- Job: the left wall of a slide-in supply's bay in a router. It guides, stops and latches the supply, and blocks one that is upside down.
- Datum: x = 0 at the bay's left face, y = 0 at the case's rear, z = 0 at its underside; mm.
- Case: floor top z = 1, rear wall's inside y = 2, lid's underside z = 43. Holes for 2.4 rivets at x = -4.4: rear wall z = 14 and 30, floor y = 60 and 152.
- Supply when home: left side x = 0.3, z = 3.5 to 41.5, nose y = 167. Its nose wall turns inward from the left side.
- Its latch barb: z = 29.5 to 34.5, square end at y = 8, reaching x = -1.7.
- Slit in its left side: z = 12.75 to 16.25, from y = 125 to the nose.
- The next supply's right side is at x = -8.2.
- Loads: 60 N pull on the barb, 60 N push on the nose.
- 60,000 a year: three in each router, all alike.

Three alike in each router means that one piece must serve the supplies on both its sides. The web is the left wall of one bay; the edges of the top and rear flanges, at x = -7.9, guide the supply on the other side with 0.3 mm of play. A chamfer on the top flange leads that supply in.

I fold it from 0.8 mm galvanised steel in a progressive die, so stop, catch and key come with the blank.

- The catch lip's face is at y = 7.5, 0.5 mm short of the barb. Its flat, from x = -1.5 to -2.8, catches only the barb's tip. Its short web joins the rear flange, so a pull goes into the case's rear wall.
- The stop tab stands at y = 167 and reaches 4 mm into the bay.
- The key tab reaches 3.5 mm in, at z = 14.5, the middle of the slit. A side without a slit runs against it.

The model, in CadQuery:

```python
"""Bay guide. The left wall of a bay, its face at x = 0; the edges of its top and rear flanges guide the supply to its left"""

import cadquery as cq

T = 1.0  # sheet of tray and lid
REAR = T
RELIEF = 1.2
BAY_W = 51.6
BAY_PITCH = 59.5
SEAT_H = 2.5
GUIDE_T, GUIDE_R, STOP_W, STOP_H = 0.8, 0.7, 5, 28
GUIDE_W, GUIDE_H = BAY_PITCH - BAY_W, 40
GUIDE_Y, GUIDE_TOP_Y, GUIDE_REAR_H = 7, 16, 35.5  # where its foot and top begin
CATCH_LIP = 2.8  # ends beside the upper rivet, whose mandrel passes it before it is set
BAY_KEY_Y = (126, 138)
BAY_KEY_Z = 11
BAY_KEY_OUT = 3.5
RIVET_HOLE = 2.5
RIVET_X = -4.4
RIVET_Z = (14, 30)
FLOOR_RIVET_Y = (60, 152)
PSU_L = 166
PSU_Z = T + SEAT_H
LATCH_Z = 28.5
BARB_W = 5
BARB_TIP_Y = 7
BARB_PLAY = 0.5
Z = cq.Vector(0, 0, 1)


def block(xs, ys, zs):
    """A box between two values on each axis."""
    size = [abs(b - a) for a, b in (xs, ys, zs)]
    return cq.Workplane(origin=(min(xs), min(ys), min(zs))).box(*size, centered=False)


mid, bend = GUIDE_T / 2, GUIDE_T + GUIDE_R
rear, stop, catch = REAR + T, REAR + PSU_L, REAR + BARB_TIP_Y - BARB_PLAY
lip_z, key_z, key_y = PSU_Z + LATCH_Z - BARB_W / 2 - 0.5, PSU_Z + BAY_KEY_Z, [REAR + y for y in BAY_KEY_Y]


def bent(plane, points, span):
    """Sheet whose middle runs through three points, bent square at the second, between two offsets of the plane."""
    start, corner, end = [cq.Vector(*p) for p in points]
    a, b = (corner - start).normalized(), (end - corner).normalized()
    setback = GUIDE_R + mid
    left, right = [
        [
            (p.x, p.y)
            for p in (
                start + Z.cross(a) * side,
                corner - a * setback + Z.cross(a) * side,
                corner + b * setback + Z.cross(b) * side,
                end + Z.cross(b) * side,
            )
        ]
        for side in (mid, -mid)
    ]
    return (
        cq.Workplane(plane)
        .workplane(offset=min(span))
        .moveTo(*left[0])
        .lineTo(*left[1])
        .tangentArcPoint(left[2], relative=False)
        .lineTo(*left[3])
        .lineTo(*right[3])
        .lineTo(*right[2])
        .tangentArcPoint(right[1], relative=False)
        .lineTo(*right[0])
        .close()
        .extrude(abs(span[1] - span[0]))
    )


# foot, web and top, whose corner leads the supply in
guide = bent("XZ", [(-GUIDE_W, T + mid), (-mid, T + mid), (-mid, lip_z - RELIEF)], (-GUIDE_Y, -stop + 4))
guide = guide.union(
    bent("XZ", [(-mid, key_z), (-mid, GUIDE_H - mid), (-GUIDE_W, GUIDE_H - mid)], (-GUIDE_TOP_Y, -stop + 4))
)
guide = guide.cut(
    cq.Workplane("XY", origin=(0, 0, GUIDE_H))
    .polyline([(-GUIDE_W, GUIDE_TOP_Y), (-GUIDE_W + 3, GUIDE_TOP_Y), (-GUIDE_W, GUIDE_TOP_Y + 8)])
    .close()
    .extrude(-GUIDE_T)
)

# rear flange, and the lip that the latch's barb bears on
guide = (
    guide.union(
        bent("XY", [(-GUIDE_W, rear + mid), (-mid, rear + mid), (-mid, catch - bend - 0.5)], (T + bend, GUIDE_REAR_H))
    )
    .union(block((-GUIDE_T, 0), (rear + bend, GUIDE_Y), (T + bend, lip_z - RELIEF)))
    .union(bent("XY", [(-mid, rear + bend), (-mid, catch - mid), (-CATCH_LIP, catch - mid)], (lip_z, GUIDE_REAR_H)))
)

# the supply's end stop, and the key that stops one which is upside down
guide = guide.union(bent("XY", [(-mid, stop - 4), (-mid, stop + mid), (STOP_W - 1, stop + mid)], (T + bend, STOP_H)))
window = block(
    (-GUIDE_T, 0),
    (key_y[0] - RELIEF, key_y[1] + RELIEF),
    (key_z - bend - 0.5, key_z + BAY_KEY_OUT + RELIEF),
)
guide = guide.cut(window.edges("|X").fillet(0.4))
guide = guide.union(bent("XZ", [(-mid, key_z - 3), (-mid, key_z), (BAY_KEY_OUT, key_z)], [-y for y in key_y]))

rear_holes = (
    cq.Workplane("XZ", origin=(0, rear, 0))
    .pushPoints([(RIVET_X, z) for z in RIVET_Z])
    .circle(RIVET_HOLE / 2)
    .extrude(-GUIDE_T)
)
floor_holes = (
    cq.Workplane("XY", origin=(0, 0, T))
    .pushPoints([(RIVET_X, y) for y in FLOOR_RIVET_Y])
    .circle(RIVET_HOLE / 2)
    .extrude(GUIDE_T)
)

result = guide.cut(rear_holes).cut(floor_holes)
```
